Design the lower half of a two-blade folding propeller's hub. Datum: the motor's top face and axis.

The motor offers a centring head, 24.95 in diameter and 3.5 high, and four M5 threads at (±12.7, ±12.7) in a boss 52 across. Outside that boss the motor lies 10 lower. A separate upper plate has its underside at 21 and is held by the same four screws.

The blades pivot at x = ±47 on 8 mm shoulder bolts, whose shoulders end at 2, with M6 nuts and 12 mm washers below. Their roots, 38 across, need a gap of 14 under the upper plate and swing by 115° either way. Between 24 and 38 from the pivot the blades widen from 38 to 45.

At 2,450 rpm each blade pulls outward with 5.0 kN, shared by both plates, and lifts with about 280 N, some 500 from the axis. Motor torque peaks at 38 N m. Outdoors. 400 a year.

Each plate takes 2.5 kN of each blade's pull. Lift adds a moment of 280 × 0.5 = 140 N m; over the 21 mm between the plates' middles it pulls the lower one with up to 6.7 kN more, 9.2 kN in all. The lower one is 7 thick and 42 wide with round ends. The bolt's shoulder fills 5.0 of its hole, which bears up to 9,200 / (8 × 5.0) = 230 MPa. Through the centre, where the pilot thins it, the section of about 158 mm² sees up to 58 MPa. 7075-T6 yields at about 500 MPa, which keeps both under half of yield, and is milled from two sides.

Four pillars, 10 in diameter and 14 high, set the gap and stand on the screws' axes, so tightening does not bend the plates. They clear the round blade roots by more than 12, and the blades by about 1 at the full 115° of swing.

Below, a 25 mm pilot 4 deep centres the hub on the motor without touching the head's top. Seats 13 wide and 1.6 deep sink the pivot washers flush, which leaves the nuts their room above the motor. A 12 mm hole goes through the middle.

The part in CadQuery (millimetres):

```python
"""Propeller hub."""

import cadquery as cq

CLEAR = {2.5: 2.9, 3: 3.4, 4: 4.5, 5: 5.5, 6: 6.6, 8: 8.4}  # clearance holes
WASHER_T = 1.6
SHAFT_HEAD_D = 25
HUB_W, HUB_T, HUB_GAP, HUB_HOLE, HUB_PILOT, HUB_SCREW, PILLAR_D, PIVOT_R, PIVOT_HOLE, HUB_EDGE = 42, 7, 14, 12, 4, 12.7, 10, 47, 8.05, 1
HUB_SCREWS = [(x, y) for x in (-HUB_SCREW, HUB_SCREW) for y in (-HUB_SCREW, HUB_SCREW)]
PIVOT_SPOT_D = 13
PIVOT_HOLES = [(-PIVOT_R, 0), (PIVOT_R, 0)]


def hub_plate(outer):
    """One of the two plates, chamfered round its lower ("<Z") or upper (">Z") face."""
    return (
        cq.Workplane("XY")
        .slot2D(2 * PIVOT_R + HUB_W, HUB_W)
        .extrude(HUB_T)
        .faces(outer)
        .edges()
        .chamfer(HUB_EDGE)
        .faces(">Z")
        .workplane(origin=(0, 0, 0))
        .hole(HUB_HOLE)
        .faces(">Z")
        .workplane(origin=(0, 0, 0))
        .pushPoints(PIVOT_HOLES)
        .hole(PIVOT_HOLE)
    )


result = (
    hub_plate("<Z")
    .faces(">Z")
    .workplane(origin=(0, 0, 0))
    .pushPoints(HUB_SCREWS)
    .circle(PILLAR_D / 2)
    .extrude(HUB_GAP)
    .faces(">Z")
    .workplane(origin=(0, 0, 0))
    .pushPoints(HUB_SCREWS)
    .hole(CLEAR[5])
    .cut(cq.Workplane("XY").circle(SHAFT_HEAD_D / 2).extrude(HUB_PILOT))
    .cut(cq.Workplane("XY").pushPoints(PIVOT_HOLES).circle(PIVOT_SPOT_D / 2).extrude(WASHER_T))
)
```
